The upright of a small welding column, 2,000 mm high, carries a boom carriage on two rails, 60 mm each side of the middle of its front face. The carriage brings up to 600 N m of bending at 1,720 mm height; a torch 1,485 mm out may sink no more than 0.25 mm from the upright's bending. Cables rise inside. On the right face, heights from the bottom and offsets from the middle toward the rear, it takes: two 50 mm cable bushes at 929 and 999 mm, offset 40; M8 stop posts at 717 and 1,679 mm, offset -64; switches on M4 screws 20 mm apart at 748 and 1,648 mm, same offset, each with a 12 mm lead bush at offset 0; and M6 screws at 839 mm, for an earth terminal that needs bare metal, and at 919 mm, for a cable clip, both at offset -30. Forty a year.

Stiffness decides the section, and the cables want it hollow. A 200 x 200 x 8 mm square tube has a second moment of about 3,570 cm4. It leans 600 N m x 1.72 m / EI = 0.00014 rad, so the torch sinks 0.2 mm. A 150 mm tube of the same wall would let it sink about 0.5 mm.

Stress is under 2 MPa, so S235 is enough. The flat front face has room for both rails.

The tube is sawn to 2,000 mm. All holes are in one face and are drilled in a jig in one clamping. The M4, M6 and M8 threads are cut straight into the 8 mm wall, as nuts inside could not be reached. It is painted after welding, with the threads plugged and a 15 mm spot masked round the earth screw's hole at 839 mm, as paint under the terminal would break the earth bond.

The model, in FreeCAD:

```python
"""Column tube. Heights are above the floor, less COLUMN_Z."""

import FreeCAD as App
import Part
from FreeCAD import Vector

RIGHT = Vector(1, 0, 0)


def row_of(pitch, count, x=0, y=0):
    return [(x + (k - (count - 1) / 2) * pitch, y) for k in range(count)]


DECK_Z = 140
GROMMET_D = 50
LEAD_HOLE = 12
COLUMN_BOND = (-30, 1060)
BUFFER_D = 32
SWITCH_PITCH = 20
COLUMN_W = 200
COLUMN_WALL = 8
COLUMN_R = 16
COLUMN_TOP = 2221
FOOT_T = 25
FOOT_Z = DECK_Z + FOOT_T
FOOT_SKIM = 1
SLEW_Z = FOOT_Z - FOOT_SKIM
SLEW_H = 34
SLEW_SEAT = 2
DISC_T = 25
DISC_Z = SLEW_Z + SLEW_H - SLEW_SEAT
COLUMN_Z = DISC_Z + DISC_T
OUTLET_Y = 40
OUTLET_Z = (1150, 1220)
COLUMN_CLIP = (-30, 1140)
OUTLETS = [(OUTLET_Y, z) for z in OUTLET_Z]
LIFT_RANGE = (-485, 415)
BOOM_Z = 1528
LIFT_DOG = (130, -74)
DOG_W = 30
DOG_Y = -64
LIFT_SWITCH_Z = [BOOM_Z + LIFT_DOG[1] + end for end in LIFT_RANGE]  # they trip 15 before the buffers, and the drive creeps from there
LEAD_HOLES = [(0, z) for z in LIFT_SWITCH_Z]
LIFT_STOP_Z = [BOOM_Z + LIFT_DOG[1] + end + s * (DOG_W + BUFFER_D) / 2 for end, s in zip(LIFT_RANGE, (-1, 1))]


def holes(points, d, depth):
    """Cutters into the right side of the column, at points (y, height above the floor)."""
    x = COLUMN_W / 2 - depth
    return [Part.makeCylinder(d / 2, depth, Vector(x, y, z - COLUMN_Z), RIGHT) for y, z in points]


def rounded_bar(width, height, radius, z0, z1):
    bar = Part.makeBox(width, height, z1 - z0, Vector(-width / 2, -height / 2, z0))
    corners = [e for e in bar.Edges if e.BoundBox.ZLength > (z1 - z0) / 2]
    return bar.makeFillet(radius, corners)


def box_tube(width, height, wall, radius, z0, z1):
    outside = rounded_bar(width, height, radius, z0, z1)
    inside = rounded_bar(width - 2 * wall, height - 2 * wall, radius - wall, z0, z1)
    return outside.cut(inside)


tube = box_tube(COLUMN_W, COLUMN_W, COLUMN_WALL, COLUMN_R, 0, COLUMN_TOP - COLUMN_Z)
cutters = holes(OUTLETS, GROMMET_D, COLUMN_WALL)
cutters += holes([(DOG_Y, z) for z in LIFT_STOP_Z], 8, COLUMN_WALL)
cutters += holes([p for z in LIFT_SWITCH_Z for p in row_of(SWITCH_PITCH, 2, DOG_Y, z)], 4, COLUMN_WALL)
cutters += holes([COLUMN_BOND, COLUMN_CLIP], 6, COLUMN_WALL)
cutters += holes(LEAD_HOLES, LEAD_HOLE, COLUMN_WALL)

result = tube.cut(cutters)
Part.show(result)
```
